- Job: hold down one foot of a webbing tab on the gas skin of a helium blimp, so that a bridle cord cannot peel it off.
- Under it: a round cloth patch, 150 mm across, already bonded to the hull. Its surface curves round the hull at a radius of 475 mm and is straight along the hull.
- The tab: webbing 25 mm wide round the hull and 1 mm thick. From the patch's middle, its two feet lie flat from 5 to 45 mm, one forward and one aft. Each foot gets one of these parts.
- Load: up to 17 N on the tab, almost parallel to the skin, forwards and about 36° round the hull.
- The skin holds gas and must not be pierced. Every gram costs lift.
- Indoor air, 10 to 35 °C.
- 240 a year.

Peel starts at the edge of a webbing foot, so the part has to cross the foot and grip the patch on both sides. I use the hull's own coated nylon, 0.25 mm thick. It bonds to the patch in the same way and needs no stitch.

It is a laser-cut strip 25 mm wide and about 120 mm long, laid round the hull. Centred 24 mm from the patch's middle, it covers 11.5 to 36.5 mm, all on the flat of the foot. Its corners then lie 70 mm from the middle, inside the patch's 75 mm.

The strip runs level over the webbing and comes down at 20° on each side, so that it need not fold sharply at the 1 mm step. Under each slope it bridges a small hollow, 1 mm high at the webbing's edge and about 4 mm wide, which I don't count as bonded. Beyond the slope about 43.5 mm is left to bond. One such end has 43.5 × 25 = 1,090 mm², and even the whole 17 N on it is only 0.016 MPa.

CAD program (CadQuery, mm):

```python
"""Rear cross strip. The origin is on the patch's outer face under the strip's middle, 24 mm from the patch's middle; x runs along the hull, y round it and z outward."""

import math
import cadquery as cq

HULL_LENGTH = 4000
HULL_ARCS = [(400, 60), (840, 17), (3000, 0), (4400, -17.5)]  # radius, and slope at its end; a straight cone follows
TAIL_RADIUS = 80
SKIN = 0.25
REAR_STATION = 2920
STRIP_WIDTH = 25
STRIP_LENGTH = 120
STRIP_RAMP, STRIP_FOLD, SELVEDGE = 20, 1, 1  # slope and radius where a strip climbs onto the tab; the flat at each end of a curve
ANCHOR_TAB = dict(width=25, thick=1, foot=40, leg=10, loop=3, droop=0)


def sin(degrees):
    return math.sin(math.radians(degrees))


def cos(degrees):
    return math.cos(math.radians(degrees))


def solve(rising, low, high):
    """Where a function that rises from low to high passes 0."""
    for _ in range(50):
        middle = (low + high) / 2
        low, high = (middle, high) if rising(middle) < 0 else (low, middle)
    return low


class Course:
    """A smooth line. A leg is (radius, slope at its end) or (length, None); a run is a distance along it, an offset lies to its left."""

    def __init__(self, start, slope, legs):
        self.legs, self.marks = [], [0]
        for size, end in legs:
            turn = 0 if end is None else end - slope
            length = size * math.radians(abs(turn)) if turn else size
            self.legs.append((start, slope, turn, length))
            self.marks.append(self.marks[-1] + length)
            start, slope = self.at(self.marks[-1]), slope + turn
        self.length = self.marks[-1]

    def leg(self, run):
        return max(k for k in range(len(self.legs)) if self.marks[k] <= run or k == 0)

    def slope(self, run):
        k = self.leg(run)
        _, slope, turn, length = self.legs[k]
        return slope + turn * (run - self.marks[k]) / length

    def at(self, run, offset=0):
        k, now = self.leg(run), self.slope(run)
        (x, y), slope, turn, length = self.legs[k]
        if turn:
            radius = length / math.radians(turn)
            x, y = x + radius * (sin(now) - sin(slope)), y - radius * (cos(now) - cos(slope))
        else:
            x, y = x + (run - self.marks[k]) * cos(slope), y + (run - self.marks[k]) * sin(slope)
        return x - offset * sin(now), y + offset * cos(now)

    def run_to(self, x):
        return solve(lambda run: self.at(run)[0] - x, 0, self.length)

    def edges(self, sketch, runs, offset=0):
        """Draws on from the first of the runs to the last."""
        for a, b in zip(runs, runs[1:]):
            middle = (a + b) / 2
            if self.legs[self.leg(middle)][2]:
                sketch = sketch.threePointArc(self.at(middle, offset), self.at(b, offset))
            else:
                sketch = sketch.lineTo(*self.at(b, offset))
        return sketch

    def band(self, sketch, low, high):
        """The closed outline between two offsets."""
        sketch = self.edges(sketch.moveTo(*self.at(0, low)), self.marks, low)
        sketch = sketch.lineTo(*self.at(self.length, high))
        return self.edges(sketch, self.marks[::-1], high).close()


def both_ways(height, legs):
    """The symmetric course whose right half runs from (0, height), level at first, through the legs."""
    half = Course((0, height), 0, legs)
    back = [(size, None if end is None else -slope) for (size, end), (_, slope, _, _) in zip(legs, half.legs)][:0:-1]
    middle = (2 * legs[0][0], None) if legs[0][1] is None else legs[0]
    x, y = half.at(half.length)
    return Course((-x, y), -half.slope(half.length), [*back, middle, *legs[1:]])


def hull_meridian():
    front = Course((0, 0), 90, HULL_ARCS)
    (station, radius), slope = front.at(front.length), HULL_ARCS[-1][1]
    cone = (HULL_LENGTH - station - TAIL_RADIUS * (1 + sin(slope))) / cos(slope)
    return Course((0, 0), 90, [*HULL_ARCS, (cone, None), (TAIL_RADIUS, -90), (radius + cone * sin(slope) - TAIL_RADIUS * cos(slope), None)])


MERIDIAN = hull_meridian()


def girth_radius(station):
    """Of the skin's curve round the hull."""
    run = MERIDIAN.run_to(station)
    return MERIDIAN.at(run)[1] / cos(MERIDIAN.slope(run))


def strip_course(station):
    """A cross strip lies round the hull on the patch, and steps over a foot of the anchor tab."""
    radius, edge, top = girth_radius(station) + 1.5 * SKIN, ANCHOR_TAB["width"] / 2, ANCHOR_TAB["thick"]
    landing = edge + top / sin(STRIP_RAMP) + 2 * SELVEDGE
    ramp = (top + (landing - SELVEDGE) ** 2 / 2 / radius - 2 * STRIP_FOLD * (1 - cos(STRIP_RAMP))) / sin(STRIP_RAMP)
    slope = lambda run: -math.degrees(run / radius)
    legs = [(edge, None), (STRIP_FOLD, -STRIP_RAMP), (ramp, None), (STRIP_FOLD, slope(landing)), (SELVEDGE, None), (radius, slope(STRIP_LENGTH / 2 - SELVEDGE)), (SELVEDGE, None)]
    return both_ways(top + SKIN / 2, legs)


course = strip_course(REAR_STATION)
thick = SKIN
width = STRIP_WIDTH

strip = course.band(cq.Workplane("YZ", origin=(-width / 2, 0, 0)), -thick / 2, thick / 2).extrude(width)

result = strip
```
